- Foot that steadies an upright 100 mm plate on a lathe bed and takes the clamp's pull.
- Datum: the rear corner against the upright's face. The joint runs 650 mm across the bed and must be weldable from above and below.
- It lies on a flat rear way and a 90° vee way, 20 high, 570 from the datum. The ways are 280 apart.
- An M20 clamp bolt passes 60 from the upright and 400 across, pulling 40 kN.
- On a sub-base, M12 cap screws sit 32, 144 and 256 from the upright, in rows 42 and 608 across.
- A stiffener stands on it, 62 to 190 from the upright.
- Room: 340 mm along the bed. Work passes 96 above the ways, and the bolt's head and washer need 21 of that.
- 25 a year, in coolant and chips.

Weldable S355 plate of 50.8 mm is flame-cut to 650 × 280. The sole is milled only after welding and stress relief, which leaves 48 mm and puts sole and vee true with the upright.

The clamp bolt pulls over the gap between the ways. As a beam on a 280 span, the plate sees 40 kN × 280/4 = 2.8 kN m. Across the 22 mm bolt hole that is 28 MPa, without counting the upright's help. With washer and bolt head on top, 27 mm stays free under the work.

The joint edge is bevelled underneath, 20 wide and 24 deep, and filled before milling, so the weld there leaves no bead on the sole. The bevel stops 10 short of each end. Six holes of 13.5 have counterbores of 20 × 13, which sink the M12 heads.

CAD program (FreeCAD, mm):

```python
"""Base."""

import FreeCAD as App
import Part
from FreeCAD import Vector

CENTRE = Vector(400, 325, 0)  # the lathe's spindle axis: across the bed, then up from the sole
FOOT = 650  # length of the sole
VEE_AT, VEE_DEEP = 570, 20  # 90 degree vee for the lathe's front way
BASE_W, BASE_T = 280, 48
HOLD_D, HOLD_SINK = 13.5, (20, 13)  # for ISO 4762 M12
HOLD_EDGE, HOLD_FIRST, HOLD_PITCH = 42, 32, 112
HOLD_HOLES = [(-HOLD_FIRST - HOLD_PITCH * i, y) for i in range(3) for y in (HOLD_EDGE, FOOT - HOLD_EDGE)]
ROOT_W, ROOT_DEEP, ROOT_END = 20, 24, 10  # bevel under the base, welded full before the sole is milled
CLAMP_D = 20
CLAMP_AT = (-60, CENTRE.x)
CLEAR = {8: 9, 10: 11, 12: 13.5, 20: 22}


def prism(points, direction):
    return Part.Face(Part.makePolygon(points + points[:1])).extrude(direction)


def make_vee():
    section = [
        Vector(0, VEE_AT - VEE_DEEP, 0),
        Vector(0, VEE_AT + VEE_DEEP, 0),
        Vector(0, VEE_AT, VEE_DEEP),
    ]
    return prism(section, Vector(-BASE_W, 0, 0))


def make_root_weld():
    section = [
        Vector(-ROOT_W, ROOT_END, 0),
        Vector(0, ROOT_END, 0),
        Vector(0, ROOT_END, ROOT_DEEP),
    ]
    return prism(section, Vector(0, FOOT - 2 * ROOT_END, 0))


base = Part.makeBox(BASE_W, FOOT, BASE_T, Vector(-BASE_W, 0, 0))
base = base.cut(make_vee())
base = base.cut(make_root_weld())
for x, y in HOLD_HOLES:
    base = base.cut(Part.makeCylinder(HOLD_D / 2, BASE_T, Vector(x, y, 0)))
    base = base.cut(Part.makeCylinder(HOLD_SINK[0] / 2, HOLD_SINK[1], Vector(x, y, BASE_T - HOLD_SINK[1])))
base = base.cut(Part.makeCylinder(CLEAR[CLAMP_D] / 2, BASE_T, Vector(*CLAMP_AT, 0)))

result = base.removeSplitter()
Part.show(result)
```
